- Beam across the frame of a warehouse robot. It carries the load from the lift out to two wheel pivots.
- Datum: the robot's middle, and the top of the 8 mm base plate it stands on.
- Pivots at 340 mm each side push up with 5.5 kN at worst. The lift presses down at 202 mm.
- Base plate: slots of 40.8 x 10.8 mm at ±180.
- Two 5 mm webs cross it, their faces at 224 and 229. Each is slotted from below to 35.5 mm high.
- The pivots' pads, 12 mm thick here, begin at 240. A milling cutter works from 303 outward, so stay inside that.
- A strain sensor bolts to one face, M6 at ±28, 49 mm high.
- Dry indoor use. 300 a year.

The beam bends like a plank on two trestles: 5.5 kN x 137.5 mm = 756 N m between the lift bearings. I cut it from 10 mm S355 by laser, 71 mm high, and weld it in. At the two windows of 120 x 26 mm the stress is 129 MPa without any help from the base plate.

The web slots come from the top, which is the compressed side, and the welded webs close them. If they carried nothing, the 35.5 mm below would see 5.5 kN x 116.4 mm / 2100 mm³ = 305 MPa, still under the yield of 355.

Beyond the webs the beam steps up 12 mm onto the pads and falls away to a tip only 2 mm high at 298 mm. This soft toe hands the force to the pad gradually, where a blunt end would load the weld's end. Two tenons, 6 mm deep, locate it and stay inside the base plate.

CAD program (CadQuery, mm):

```python
"""Cross member, drawn lying flat: x runs across from the robot's middle, y up from the floor, z through the thickness.
The top of the base plate, the brief's datum, is at y = 37 (DECK)."""

import cadquery as cq

SIDES = (1, -1)  # right and left; front and rear


def both(*points):
    return [(s * x, y) for x, y in points for s in SIDES]


BASE_Z = 29
BASE_T = 8
DECK = BASE_Z + BASE_T
PAD_STOCK = 2
PIVOT_PAD_T = 10
PIVOT_PAD_END = 240
PIVOT_SEAT_Z = DECK + PIVOT_PAD_T
WEB_X = 224
WEB_T = 5
CROSS_T = 10
CROSS_TOP = 108
CROSS_END = 298
CROSS_NOSE, CROSS_TOE = 2, (26, 12)  # the cross member runs out on the pad in a soft toe: its tip's height; its length and rise
TENON_L, TENON_H, TENON_PLAY = 40, 6, 0.4
CROSS_TENON_X = 180
LOAD_SENSOR_SCREWS = both((28, 0))
LOAD_SENSOR_Z = 86

HALVING_Z = (DECK + CROSS_TOP) / 2  # the webs and the cross member are slotted into each other
GAUGE_TAPS = [(x, LOAD_SENSOR_Z) for x, _ in LOAD_SENSOR_SCREWS]


def make_cross_member():
    notch, on_pad = PIVOT_PAD_END - TENON_PLAY, PIVOT_SEAT_Z + PAD_STOCK
    toe_y = on_pad + CROSS_TOE[1]
    right = [
        (notch, DECK),
        (notch, on_pad),
        (CROSS_END, on_pad),
        (CROSS_END, on_pad + CROSS_NOSE),
        (CROSS_END - CROSS_TOE[0], toe_y),
        (WEB_X + 15, CROSS_TOP),
    ]
    windows = (
        cq.Workplane("XY")
        .pushPoints(both((120, HALVING_Z - 10)))
        .rect(120, 26)
        .extrude(CROSS_T)
        .edges("|Z")
        .fillet(12)
    )
    return (
        cq.Workplane("XY")
        .polyline(right + [(-x, y) for x, y in right[::-1]])
        .close()
        .extrude(CROSS_T)
        .edges("|Z")
        .filter(lambda e: abs(e.Center().y - toe_y) < 0.01)
        .fillet(40)
        .edges("|Z and >Y")
        .fillet(10)
        .pushPoints(both((CROSS_TENON_X, DECK)))
        .rect(TENON_L, 2 * TENON_H)
        .extrude(CROSS_T)
        .cut(windows)
        .faces(">Z")
        .workplane(origin=(0, 0, 0))
        .pushPoints(both((WEB_X + WEB_T / 2, CROSS_TOP)))
        .rect(WEB_T + 2 * TENON_PLAY, 2 * (CROSS_TOP - HALVING_Z))
        .cutThruAll()
        .pushPoints(GAUGE_TAPS)
        .hole(6)
    )


result = make_cross_member()
```
